A robot's upper arm carries shoulder and elbow gears and both motors. Datum: joint face z = 0; shoulder at x/y 0/0, elbow at 400/0.

- **Gear rings, from z = 0:** Ø142 × 44 deep, twelve M5 on Ø132; Ø110 × 37, twelve M4 on Ø102, greased from outside.
- **Motors:** on x = −124, y 0 and 130, z 78; pilot Ø80, four M6 on Ø130; three sockets each, 50 mm aside.
- **Shoulder pinion bearing:** Ø47, behind x = −73.
- **Elbow bevels:** in grease round −53/130; bearing Ø37 at z 10, lid pilot Ø64 at z 98.
- **Stop pins:** Ø20 at −101/−37, Ø16 at 335/0.
- **Inside:** M8 roller pivots 151/42, 166/96; M5 guard posts R62 round elbow; M5 plug posts 112/−12, 152/−12; board 215/−32; M8 switches 21/95, 332/−48.
- **Cover:** z 132, five M5.

Peak 280 Nm; 7.5 kN on the Ø20 pin. 200 yearly.

So many seats at different heights call for a casting. A block for this arm would weigh about 60 kg, and a die would not pay at 200 a year. I cast an open tray in A356 over one core, with 6 mm floor and side walls, 1.1° of draft and low 6 mm ribs between the joints. The core leaves its box by the tray's open side, so the five cover lugs grow by 2.4 mm a side toward the floor; lugs that shrank by as much would lock it in. This leaves at most 1.3 mm between one lug and the Ø20 stop pin's boss, too thin for sand, so a web joins the two. The pinion's neck overhangs its rib by 26 mm a side, and is shaped by a loose piece in the core box. That piece lifts out with the core and is then drawn off toward the tail, so the neck has its draft that way.

The back edge runs straight to a 93 mm radius round the elbow. The front edge bulges to take the second motor. The tail wall is about 17 mm thick, for the motors' pilots and M6 threads.

Both gear rings sit in bosses with 7 to 8 mm of metal round them, and their seats are milled in one set-up, so the axes stay parallel. The weak spot is beside the Ø16 stop pin, where only 2 mm is left between its bore and the elbow's seat. The stop pushes that pin along the ring, not across this web, but the seat must be gauged again once the pin is pressed in. The pinion's bearing is bored in line with its motor's pilot. A closed well round the countershaft keeps grease off belt and cables. A 16 mm rib carries the drilled grease way to the elbow. The Ø20 stop pin sits 32 mm deep in its own boss.

CAD program (CadQuery, mm):

```python
"""Upper arm. The joint face, z = 0 in the brief, stands at z = 100 here; x and y are the same."""

import math
import cadquery as cq

UPPER_L = 400
SWING = {"base": 160, "shoulder": 110, "elbow": 135, "roll": 180, "bend": 115, "flange": 270}  # to each side
DRAFT = math.tan(math.radians(1.1))
LEAD = 0.5
PRESS = 0.04
SLIP = 0.03
MILLED_PLAY = 0.1
PITCH = {3: 0.5, 4: 0.7, 5: 0.8, 6: 1, 8: 1.25, 10: 1.5, 12: 1.75}
CLEAR = {3: 3.4, 4: 4.5, 5: 5.5, 6: 6.6, 8: 9, 10: 11, 12: 13.5}
SHIM_T = 0.5


class Bearing:
    """A ball bearing, pressed on a journal ground to k5. Its outer ring is a slip fit; the two that sit in this arm aren't bonded, so that their shafts come out for other shims."""

    def __init__(self, d, outside, w):
        self.d, self.outside, self.w = d, outside, w

    seat = property(lambda b: round(b.outside + SLIP, 2))


B6904 = Bearing(20, 37, 9)


class Gear:
    """A hat-type strain wave gear in its crossed roller bearing. z = 0 lies between circular spline and inner ring; the input is at +z.
    Ground pilots centre each part on the last: inner ring on circular spline, flexspline in outer ring, input cover in flexspline."""

    def __init__(self, outside, brim_circle, m, spline_w, ring_w, brim_t, cover_t, link_t):
        self.outside, self.brim_circle, self.m = outside, brim_circle, m
        self.spline_w, self.ring_w = spline_w, ring_w
        self.brim_t, self.cover_t, self.link_t = brim_t, cover_t, link_t

    brim_count, pilot, gap = 12, 3, 3
    recess = property(lambda g: round(g.outside + MILLED_PLAY, 2))
    output_face = property(lambda g: g.pilot - g.spline_w)
    input_face = property(lambda g: g.output_face + g.gap)
    brim = property(lambda g: g.ring_w + 1)
    cover = property(lambda g: g.brim + g.brim_t)
    floor = property(lambda g: g.cover + g.cover_t)
    heads = property(lambda g: g.floor + g.link_t)
    window = property(lambda g: g.brim_circle - CLEAR[g.m] - 7)
    ring_boss = property(lambda g: g.outside + 16)


G2 = Gear(142, 132, 5, 17, 22, 4, 6, 10)
G3 = Gear(110, 102, 4, 14, 18, 4, 6, 10)
JOINT_GAP = 3
SWITCH_BOSS = 24
TAIL_CIRCLE = 130
MOTOR_PILOT = 80
SOCKET_D = 12
TAIL_SOCKETS = [(SOCKET_D, 18), (SOCKET_D, -18), (8, 0)]  # M12 power, M12 encoder and M8 brake, and their places along the flange's side
OUTPUT_Y = 97


class Stop:
    """The pin, its distance from the axis, and how far it stands out of the arm."""

    def __init__(self, d, r, out):
        self.d, self.r, self.out = d, r, out

    seat = property(lambda s: round(s.d - PRESS, 2))


STOP2 = Stop(20, 107, 18)
STOP3 = Stop(16, 65, 13)
STOP_PIN_L = 50
STOP_BOSS_WALL = 9
STOP_PAD_D = 50
OVERRUN = 2
SECTOR_TURN = 20
SECTOR_HALF = round(180 - SWING["shoulder"] - OVERRUN - math.degrees(math.asin(STOP_PAD_D / 2 / STOP2.r)), 1)
STOP3_TURN = 180
SWITCH2_R = 97
SWITCH3_R = 83
SWITCH3_TURN = 215
ARM_Z0 = OUTPUT_Y + JOINT_GAP
ARM_Z1 = 232
ARM_TAIL = -124
ARM_END_R = 93
ARM_EDGE = 5
ARM_BACK, ARM_FRONT, ARM_BULGE = -78, 186, [(-50, 197, 200), (98, 190, 200)]
ARM_WALL = 6
TAIL_WALL = 17
RIB_T = 6
RIB_Z = 136
RIBS = (128, 290)
COVER_SCREWS = [(-104, 175), (-104, -66), (168, 155), (168, -73), (481, 0)]
COVER_LUGS = [(90, 25), (180, 25), (70, 8), (270, 8), (0, 8)]  # the way to the wall, and the reach along it
TAIL_MOTORS, MOTOR_Z, PLUG_Z = (0, 130), 178, 113
GREASE_RIB_T = 16
COUNTER_AT = (-53, TAIL_MOTORS[1])
COUNTER_BEARINGS = (110, 187)
WELL_D = 84
WELL_BORE = 61
WELL_TOP = 198
WELL_NECK = 52
WELL_PILOT = 64
WELL_CIRCLE = 73
SHANK_WAY = 34
PINION_BEARING_SEAT = 47.02
PINION_NECK = 64
PINION_NECK_X = -73
ROLLER_ALONG = 250
ROLLER_APART = 28
ROLLER_Z = 202
SWING_L = 30
SWING_T = 12
GUARD_CIRCLE = 124
GUARD_TURN = 230
TRUNK_AT = (132, -12)
TRUNK_PITCH = 40
ARM_BOARD_AT, ARM_BOARD_Z, SWITCH_BOSS_Z = (215, -32), 140, 116
LEAD_HOLES, ROLLER_BOSS, BOARD_BOSS = (50, 80), 28, 11
BOARD_HOLES = [(x, y) for x in (-35, 35) for y in (-13, 13)]


def polar(r, turn):
    return r * math.cos(math.radians(turn)), r * math.sin(math.radians(turn))


def circle(d, count, start=0):
    return [polar(d / 2, start + 360 * k / count) for k in range(count)]


def moved(points, x, y, turn=0):
    c, s = polar(1, turn)
    return [(x + c * p[0] - s * p[1], y + s * p[0] + c * p[1], *p[2:]) for p in points]


def rectangle(x0, x1, y0, y1, r=0):
    return [(x0, y0, r), (x1, y0, r), (x1, y1, r), (x0, y1, r)]


def outline(work, points):
    """Draws a closed wire through corners (x, y, radius) on a workplane."""
    at, spans = [cq.Vector(x, y) for x, y, _ in points], []
    for k, (_, _, r) in enumerate(points):
        a, b = (at[k - 1] - at[k]).normalized(), (at[(k + 1) % len(at)] - at[k]).normalized()
        half = a.getAngle(b) / 2
        back = r / math.tan(half)
        mid = at[k] + (a + b).normalized() * (r / math.sin(half) - r) if r else None
        spans.append((at[k] + a * back, mid, at[k] + b * back))
    last = spans[0][0]
    work = work.moveTo(last.x, last.y)
    for a, mid, b in spans:
        if (a - last).Length > 1e-5:
            work = work.lineTo(a.x, a.y)
        if mid is not None:
            work = work.threePointArc(mid, b)
        last = b
    return work.close()


def inset(points, by):
    """A counter-clockwise outline with every side moved in; by is one number, or one for the side after each corner."""
    by, at, out = by if isinstance(by, list) else [by] * len(points), [cq.Vector(x, y) for x, y, _ in points], []
    for k, (_, _, r) in enumerate(points):
        a, b = (at[k] - at[k - 1]).normalized(), (at[(k + 1) % len(at)] - at[k]).normalized()
        q = at[k] + (b * by[k - 1] - a * by[k]) * (1 / a.cross(b).z)
        out.append((q.x, q.y, max(r - min(by[k - 1], by[k]), 2) if r else 0))
    return out


def tapered(points, z0, z1, slope=DRAFT):
    """A prism with draft, which is largest at z0."""
    work = outline(cq.Workplane("XY", origin=(0, 0, z0)), points).workplane(offset=z1 - z0)
    return outline(work, inset(points, abs(z1 - z0) * slope)).loft(ruled=True)


def boss(d, z0, z1, at):
    """A cast boss with draft, which is largest at z0."""
    h = abs(z1 - z0)
    return cq.Solid.makeCone(d / 2, d / 2 - h * DRAFT, h, cq.Vector(*at, z0), cq.Vector(0, 0, z1 - z0))


def spots(points, z=0, plane=cq.Plane.XY()):
    """Places on a face at height z. The plane's normal points out of the face."""
    return cq.Workplane(plane).workplane(offset=z).pushPoints(points)


def sunk(places, profile):
    tool = (
        cq.Workplane("XZ")
        .polyline([(0, 0), *profile, (0, profile[-1][1])])
        .close()
        .revolve(360, (0, 0, 0), (0, 1, 0))
        .val()
    )
    return places.eachpoint(lambda place: tool.moved(place), True)


def drill(places, *steps):
    """Holes in steps of (diameter, depth)."""
    return sunk(places, [(d / 2, -z) for (d, z1), (_, z0) in zip(steps, [(0, 0), *steps]) for z in (z0, z1)])


def bore(places, *steps):
    """Bores in steps of (diameter, depth), with a lead-in to each seat."""
    profile = []
    for (d, z1), (wider, z0) in zip(steps, [(math.inf, 0), *steps]):
        profile += [(d / 2 + LEAD, -z0), (d / 2, -z0 - LEAD)] if wider - d >= 8 else [(d / 2, -z0)]
        profile.append((d / 2, -z1))
    return sunk(places, profile)


def tap(places, m, bite):
    """Blind threads for screws that go in by bite."""
    pitch = PITCH[m]
    return drill(places, (m, bite + 1.5 * pitch), (round(m - pitch + 0.001, 1), bite + 3.5 * pitch))


def tangent(point, centre, r, side):
    """The direction, in degrees, of the line from point that touches a circle on its left (1) or right (-1)."""
    dx, dy = centre[0] - point[0], centre[1] - point[1]
    return math.degrees(math.atan2(dy, dx) + side * math.asin(r / math.hypot(dx, dy)))


def brim_screws(g):
    return circle(g.brim_circle, g.brim_count, 180 / g.brim_count)


WELL_SCREWS = circle(WELL_CIRCLE, 4, 45)
GUARD_HOLES = circle(GUARD_CIRCLE, 3, GUARD_TURN)
GUARD_SCREWS, STOP_PINS = moved(GUARD_HOLES, UPPER_L, 0), [polar(STOP2.r, SECTOR_TURN - 180), *moved([polar(STOP3.r, STOP3_TURN)], UPPER_L, 0)]
SWITCH2_AT, SWITCH3_AT = polar(SWITCH2_R, SECTOR_TURN - SECTOR_HALF + SWING["shoulder"] + OVERRUN), moved([polar(SWITCH3_R, SWITCH3_TURN)], UPPER_L, 0)[0]
BELT_TURN = math.degrees(math.atan2(-COUNTER_AT[1], UPPER_L - COUNTER_AT[0]))
SWING_PIVOTS = moved([(ROLLER_ALONG - SWING_L, y) for y in (-ROLLER_APART, ROLLER_APART)], *COUNTER_AT, BELT_TURN)
SWING_Z = ROLLER_Z - SWING_T
TRUNK_SCREWS = moved(circle(TRUNK_PITCH, 2), *TRUNK_AT)
ARM_BOARD_SCREWS = moved(BOARD_HOLES, *ARM_BOARD_AT)
GEAR2_Z, GEAR3_Z = ARM_Z0 - G2.input_face, ARM_Z0 - G3.input_face
JOINT_FACE = cq.Plane((0, 0, ARM_Z0), (1, 0, 0), (0, 0, -1))  # its y runs along -y
TAIL_FACE = cq.Plane((ARM_TAIL, 0, MOTOR_Z), (0, -1, 0), (-1, 0, 0))
PLUG_FACE = cq.Plane((UPPER_L + ARM_END_R, 0, PLUG_Z), (0, 1, 0), (1, 0, 0))
TAIL_SCREWS = [p for y in TAIL_MOTORS for p in moved(circle(TAIL_CIRCLE, 4, 45), -y, 0)]


def input_seat(part, g, at):
    """Bore and screw ring for the outer ring, the flexspline's brim and the input cover."""
    deep, (x, y) = g.floor - g.input_face, at
    part = part.cut(bore(spots([(x, -y)], plane=JOINT_FACE), (g.recess, deep), (g.window, deep + g.link_t)))
    return part.cut(drill(spots(moved(brim_screws(g), x, -y), -deep, JOINT_FACE), (CLEAR[g.m], g.link_t)))


def arm_outline(tail):
    """Tail, straight back, round elbow end, and the front's bulge over the second motor."""
    tip, back, front = UPPER_L + ARM_END_R, (ARM_TAIL, ARM_BACK), ARM_BULGE[-1]
    reach = lambda p, side: p[1] + (tip - p[0]) * math.tan(math.radians(tangent(p, (UPPER_L, 0), ARM_END_R, side)))
    on = lambda p, q: p[1] + (tail - p[0]) * (q[1] - p[1]) / (q[0] - p[0])
    end = (tip, reach(back, -1), ARM_END_R)
    return [(tail, on(back, end), 8), end, (tip, reach(front, 1), ARM_END_R), *ARM_BULGE[::-1], (tail, on((ARM_TAIL, ARM_FRONT), ARM_BULGE[0]), 8)]


ARM_CAST = arm_outline(ARM_TAIL - 5)
ARM_RINGS = [(G2, GEAR2_Z, (0, 0)), (G3, GEAR3_Z, (UPPER_L, 0))]
WELL_FLOOR, POST_Z = COUNTER_BEARINGS[0] + B6904.w + 1, GEAR3_Z + G3.heads
ARM_STOPS = list(zip((STOP2, STOP3), STOP_PINS))


def arm_body():
    return tapered(ARM_CAST, ARM_Z1, ARM_Z0).faces("<Z").edges().fillet(ARM_EDGE)


def arm_room():
    """The inside, with its bosses and ribs."""
    floor = ARM_Z0 + ARM_WALL
    room = tapered(inset(ARM_CAST, [ARM_WALL] * 5 + [TAIL_WALL + 4]), ARM_Z1 + 1, floor)
    room = room.faces("<Z").edges().fillet(1.9)
    for x in RIBS:
        room = room.cut(tapered(rectangle(x - RIB_T / 2, x + RIB_T / 2, -100, 200), floor - 1, RIB_Z))
    room = room.cut(tapered(rectangle(0, UPPER_L, 20 - RIB_T / 2, 20 + RIB_T / 2), floor - 1, RIB_Z - 8))
    room = room.cut(tapered(rectangle(UPPER_L + G3.outside / 2, UPPER_L + ARM_END_R, -GREASE_RIB_T / 2, GREASE_RIB_T / 2), floor - 1, PLUG_Z + 8))  # carries the grease way
    for g, z, at in ARM_RINGS:
        room = room.cut(boss(g.ring_boss, floor - 1, z + g.heads, at))
    room = room.cut(boss(WELL_D + 2 * (WELL_TOP - floor) * DRAFT, floor - 1, WELL_TOP, COUNTER_AT))
    room = room.cut(tapered(moved(rectangle(ARM_TAIL - COUNTER_AT[0], 0, -WELL_NECK / 2, WELL_NECK / 2), *COUNTER_AT), floor - 1, WELL_TOP))
    room = room.union(boss(WELL_BORE, WELL_TOP, WELL_FLOOR, COUNTER_AT))
    neck_l = PINION_NECK_X - ARM_TAIL
    neck = cq.Solid.makeCone(
        PINION_NECK / 2, PINION_NECK / 2 - neck_l * DRAFT, neck_l,
        cq.Vector(ARM_TAIL, TAIL_MOTORS[0], MOTOR_Z), cq.Vector(1, 0, 0),
    )
    room = room.cut(neck)  # a loose piece in the core box, drawn off toward the tail
    room = room.cut(tapered(rectangle(ARM_TAIL, PINION_NECK_X - 2, -RIB_T, RIB_T), floor - 1, MOTOR_Z))
    for stop, at in ARM_STOPS:
        room = room.cut(boss(stop.d + 2 * STOP_BOSS_WALL, floor - 1, ARM_Z0 + STOP_PIN_L - stop.out + 6, at))
    room = room.cut(tapered(rectangle(ARM_TAIL, -95, COVER_SCREWS[1][1], STOP_PINS[0][1]), floor - 1, ARM_Z0 + STOP_PIN_L - STOP2.out + 6))  # joins the shoulder stop's boss to the cover lug beside it
    for at in GUARD_SCREWS:
        room = room.cut(boss(BOARD_BOSS + 2, floor - 1, POST_Z, at))
    for at in SWING_PIVOTS:
        room = room.cut(boss(ROLLER_BOSS, floor - 1, SWING_Z, at))
    for at in ARM_BOARD_SCREWS + TRUNK_SCREWS:
        room = room.cut(boss(BOARD_BOSS, floor - 1, ARM_BOARD_Z, at))
    for at in (SWITCH2_AT, SWITCH3_AT):
        room = room.cut(boss(SWITCH_BOSS, floor - 1, SWITCH_BOSS_Z, at))
    for at, (turn, wide) in zip(COVER_SCREWS, COVER_LUGS):
        room = room.cut(tapered(moved(rectangle(-8, 25, -8, wide, 7), *at, turn), ARM_Z1 + 2, floor - 1, slope=-DRAFT))  # grows toward the floor, so that the core leaves its box
    return room


arm = arm_body().cut(arm_room())
arm = arm.cut(cq.Workplane("XY", origin=(ARM_TAIL - 10, -100, ARM_Z0 - 1)).box(10, 300, ARM_Z1 - ARM_Z0 + 2, centered=False))
for g, _, at in ARM_RINGS:
    arm = input_seat(arm, g, at)
arm = (
    arm.cut(bore(spots([COUNTER_AT], WELL_TOP), (WELL_PILOT, 4)))
    .cut(bore(spots([COUNTER_AT], WELL_FLOOR), (B6904.seat, B6904.w + 1 + SHIM_T), (B6904.outside - 7, B6904.w + 3)))
    .cut(tap(spots(moved(WELL_SCREWS, *COUNTER_AT), WELL_TOP), 4, 7))
    .cut(bore(spots([(-y, 0) for y in TAIL_MOTORS], plane=TAIL_FACE), (MOTOR_PILOT, 4)))
    .cut(bore(spots([(-TAIL_MOTORS[0], 0)], -4, TAIL_FACE), (PINION_BEARING_SEAT, PINION_NECK_X - ARM_TAIL - 4)))  # bored in line with the motor's pilot
    .cut(drill(spots([(-TAIL_MOTORS[1], 0)], plane=TAIL_FACE), (SHANK_WAY, COUNTER_AT[0] - ARM_TAIL - 20)))
    .cut(tap(spots(TAIL_SCREWS, plane=TAIL_FACE), 6, 8))
)
for d, z in TAIL_SOCKETS:
    arm = arm.cut(bore(spots([(-y, z) for y in LEAD_HOLES], plane=TAIL_FACE), (d + 1, TAIL_WALL + 3)))
for stop, (x, y) in ARM_STOPS:
    arm = arm.cut(bore(spots([(x, -y)], plane=JOINT_FACE), (stop.seat, STOP_PIN_L - stop.out)))
arm = (
    arm.cut(tap(spots(GUARD_SCREWS, POST_Z), 5, 8))
    .cut(tap(spots(COVER_SCREWS, ARM_Z1), 5, 9))
    .cut(tap(spots(SWING_PIVOTS, SWING_Z), 8, 13))
    .cut(tap(spots(TRUNK_SCREWS, ARM_BOARD_Z), 5, 8))
    .cut(tap(spots(ARM_BOARD_SCREWS, ARM_BOARD_Z), 3, 6.5))
    .cut(drill(spots([SWITCH2_AT, SWITCH3_AT], SWITCH_BOSS_Z), (8, SWITCH_BOSS_Z - ARM_Z0)))  # M8 x 1
    .cut(drill(spots([(0, 0)], plane=PLUG_FACE), (14, 3), (8, 16), (6.8, ARM_END_R - G3.outside / 2 + 1)))  # grease way to the groove of the elbow's crossed roller bearing
)

result = arm
```
